Round each end of a shelf-carrying robot runs a self-adhesive rubber contact strip that needs a firm back. The strip is 20 mm high, from 23 to 43 mm above the ground, and ends 135 mm from mid-length on both sides. Its back follows the edge of the 4 mm floor plate, whose top is 30 mm above the ground: straight sides 291 mm from the centre line, corners of 128 mm radius, and a slightly bowed end that reaches 443.5 mm from mid-length. At most, the drives push the strip against a wall with 870 N. The strip's lead passes inward on the right side, seen from mid-length toward the end, 288 mm from mid-length and 37 mm above the ground. The robot works indoors and takes two of these, 2,000 a year.

The floor plate's edge backs only 4 mm of the strip. A 20 x 3 mm flat bar in S235, bent to the same outline and welded on top of the plate, adds the rest: with its face flush with the edge, the strip has a back from 26 to 43 mm.

Bending bar wastes no sheet and gives one unbroken U round the end. The push acts at the strip's middle, 3 mm above the plate. Spread over 100 mm of length, 870 N x 3 mm over 150 mm³ is 17 MPa, so 3 mm is enough. The rail runs on to 98 mm from mid-length, past the strip's ends, so they are backed too. One 9 mm hole lets the lead through.

The model, in FreeCAD:

```python
"""Bumper rail. Its z starts at the floor plate's top, 30 above the ground; its x runs from mid-length toward the end."""

import math
import FreeCAD as App
import Part
from FreeCAD import Vector

LENGTH = 925
WIDTH = 620
STRIP_PROUD, CORNER_R, BOW_R = 7, 140, 1600
END_X, SIDE_Y = LENGTH / 2 - STRIP_PROUD, WIDTH / 2 - STRIP_PROUD
CORNER_Y = SIDE_Y - CORNER_R
BOW_ANGLE = math.degrees(math.asin(CORNER_Y / (BOW_R - CORNER_R)))
CORNER_X = END_X - BOW_R + (BOW_R - CORNER_R) * math.cos(math.radians(BOW_ANGLE))
STRIP_INSET = 12
STRIP_LEAD_X, STRIP_LEAD_Z, BUMPER_END = 288, 37, 98
FLOOR_Z = 26
FLOOR_T = 4
FLOOR_TOP = FLOOR_Z + FLOOR_T


def plan(inset):
    """The body's outline seen from above, from BUMPER_END round the end and back."""
    r = CORNER_R - inset

    def corner(way, angle):
        a = math.radians(angle)
        return Vector(CORNER_X + r * math.cos(a), way * (CORNER_Y + r * math.sin(a)), 0)

    middle = (90 + BOW_ANGLE) / 2
    start, end = [Vector(BUMPER_END, way * (CORNER_Y + r), 0) for way in (-1, 1)]
    return [
        Part.LineSegment(start, corner(-1, 90)).toShape(),
        Part.Arc(corner(-1, 90), corner(-1, middle), corner(-1, BOW_ANGLE)).toShape(),
        Part.Arc(corner(-1, BOW_ANGLE), Vector(END_X - inset, 0, 0), corner(1, BOW_ANGLE)).toShape(),
        Part.Arc(corner(1, BOW_ANGLE), corner(1, middle), corner(1, 90)).toShape(),
        Part.LineSegment(corner(1, 90), end).toShape(),
    ]


outer_y = SIDE_Y - STRIP_INSET
inner_y = outer_y - 3
ends = [
    Part.makeLine(Vector(BUMPER_END, way * outer_y, 0), Vector(BUMPER_END, way * inner_y, 0))
    for way in (-1, 1)
]
edges = plan(STRIP_INSET) + plan(STRIP_INSET + 3) + ends
profile = Part.Face(Part.Wire(Part.sortEdges(edges)[0]))
rail = profile.extrude(Vector(0, 0, 20))

hole = Part.makeCylinder(
    9 / 2, WIDTH, Vector(STRIP_LEAD_X, -WIDTH, STRIP_LEAD_Z - FLOOR_TOP), Vector(0, 1, 0)
)
rail = rail.cut(hole)

result = rail
Part.show(result)
```
